This bar rides on top of a hopping leg's rod and stretches the rubber bands at landing. Datum: the rod's axis, at the level where the bands pass over the bar.

The rod is 3.5 mm square carbon. It ends at z = +1.5 and has a 1.5 mm cross hole 4 mm below its end. Six bands, 4.7 mm wide, lie at x = ±13.3, ±19.6 and ±25.9 and pull down with up to 64 N in all, for 100,000 landings.

The bar travels up 77 mm between two plates. Their skins are at y = ±6.98; ribs along their edges, from about x = ±7.4 outward, stand in to y = ±5.5. It must not catch on the plates' diagonals.

With the leg out, the bar rests on a rubber pad, 8 x 9 mm and 5 mm thick, whose top is at z = −5.4. The pad bulges when struck.

Fifty a year, as light as the load allows.

Three bands pull each arm with 32 N, so the arm's root decides the design. PA12 powder, printed on its side, keeps the layers along the arms.

The arms are 4 mm thick. Their depth grows from 2.7 mm at the tip to 7.1 mm near the hub. At x = 11 mm the bending stress is about 11 MPa. Stress would gather at the hub's corner, so the arms flare into it with an 11 mm radius. The flare starts at x = 11 mm and stays clear of the ribs.

The hub is 12 x 9 mm and leaves 2.5 mm to each skin. Chamfers above and below let it slide past a diagonal.

A socket 3.8 mm square and 6.9 mm deep takes the rod with a bond line of 0.15 mm. A cross pin backs up the glue, and its hole vents the socket. Below the hub, a space 10.8 mm wide leaves room for the pad. The tops are rounded for the rubber, and lips 3.8 mm high keep the bands on.

CAD program (FreeCAD, mm):

```python
"""Upper crossbar. Origin on the rod's axis, level with the band seats."""

import math

import FreeCAD as App
import Part
from FreeCAD import Vector

GUIDE_Z = (120, 176.3)
GUIDE_H = 11.6
ROD_W = 3.5
ROD_L = 180
ROD_Z = 13.5
CROSS_HOLE_END, CROSS_PIN_D, CROSS_PIN_L = 4, 1.5, 8  # the pin passes through the rod's end from the +y side
PAD_T = 5
PAD_SINK = 0.5
PAD_SEAT = GUIDE_Z[1] + GUIDE_H / 2 - PAD_SINK
PAD_ROOM = 10.8
SOCKET_W = ROD_W + 0.3
BAR_W, BAR_T, LIP_X = 68, 4, 30.3
UPPER_SEAT = 192
UPPER_LIP, UPPER_END, UPPER_ROOT, UPPER_HUB_W, UPPER_HUB_D, UPPER_CROWN = 3.8, 2.7, 7.1, 12, 9, 2.7
FLARE_X, FLARE_R, FLARE_ARC = 11, 11, 30  # the arms flare into the hub between the plates' ribs
X, Y, Z = Vector(1, 0, 0), Vector(0, 1, 0), Vector(0, 0, 1)


def both_sides(right):
    """A symmetric outline from its right half."""
    return right + [(-x, y) for x, y in reversed(right)]


def edges_along(shape, axis):
    """The shape's straight edges parallel to this axis."""
    return [e for e in shape.Edges if isinstance(e.Curve, Part.Line) and abs(e.Curve.Direction.dot(axis)) > 0.9999]


def edges_at(shape, z):
    """The shape's edges centred at this height."""
    return [e for e in shape.Edges if abs(e.CenterOfMass.z - z) < 0.001]


land, rod_top = PAD_SEAT + PAD_T - UPPER_SEAT, ROD_Z + ROD_L - UPPER_SEAT

# chamfered above and below, so that it can't hook on a diagonal
hub = Part.makeBox(UPPER_HUB_W, UPPER_HUB_D, UPPER_CROWN - land, Vector(-UPPER_HUB_W / 2, -UPPER_HUB_D / 2, land))
hub = hub.makeFillet(2.2, edges_along(hub, Z))
hub = hub.makeChamfer(1.9, edges_at(hub, UPPER_CROWN))
hub = hub.makeChamfer(0.6, edges_at(hub, land))

outline = both_sides([(9, -UPPER_ROOT), (BAR_W / 2, -UPPER_END), (BAR_W / 2, 0)])
points = [Vector(x, -BAR_T / 2, z) for x, z in outline]
bar = Part.Face(Part.makePolygon(points + points[:1])).extrude(Vector(0, BAR_T, 0))
bar = bar.makeFillet(BAR_T / 2 - 0.1, [e for e in edges_along(bar, X) if abs(e.CenterOfMass.z) < 0.001])

lip = Part.makeBox(BAR_W / 2 - LIP_X, BAR_T, UPPER_LIP + UPPER_END, Vector(LIP_X, -BAR_T / 2, -UPPER_END))
lip = lip.makeFillet(1.5, [e for e in edges_at(lip, UPPER_LIP) if abs(e.CenterOfMass.x - BAR_W / 2) < 0.001])
bar = bar.fuse([lip, lip.mirror(Vector(0, 0, 0), X)]).removeSplitter()
bar = bar.fuse(hub).removeSplitter()


def flare_point(angle):
    """The point of the flare's arc at this angle from its outer end."""
    a = math.radians(angle)
    return Vector(FLARE_X - FLARE_R * math.sin(a), BAR_T / 2 - 0.1 + FLARE_R * (1 - math.cos(a)), -BAR_T / 2)


start, middle, end = flare_point(0), flare_point(FLARE_ARC / 2), flare_point(FLARE_ARC)
sides = Part.makePolygon([end, Vector(end.x, 0, -BAR_T / 2), Vector(FLARE_X, 0, -BAR_T / 2), start])
profile = Part.Wire(sides.Edges + [Part.Arc(start, middle, end).toShape()])
flare = Part.Face(profile).revolve(Vector(0, 0, -BAR_T / 2), X, 360)
bar = bar.fuse([flare, flare.mirror(Vector(0, 0, 0), X)]).removeSplitter()

pad = Part.makeBox(PAD_ROOM, 2 * UPPER_HUB_D, PAD_T, Vector(-PAD_ROOM / 2, -UPPER_HUB_D, land - PAD_T))
pad = pad.makeFillet(1.3, edges_along(pad, Y))
bar = bar.cut(pad).removeSplitter()

socket = Part.makeBox(SOCKET_W, SOCKET_W, rod_top - land, Vector(-SOCKET_W / 2, -SOCKET_W / 2, land))
bar = bar.cut(socket).removeSplitter()
mouth = [
    e
    for e in edges_at(bar, land)
    if max(abs(e.CenterOfMass.x), abs(e.CenterOfMass.y)) < SOCKET_W / 2 + 0.01
]
bar = bar.makeChamfer(0.3, mouth)

# also vents the glue
pin_hole = Part.makeCylinder(
    CROSS_PIN_D / 2 + 0.05, CROSS_PIN_L, Vector(0, UPPER_HUB_D / 2, rod_top - CROSS_HOLE_END), Vector(0, -1, 0)
)
bar = bar.cut(pin_hole).removeSplitter()

result = bar
Part.show(result)
```
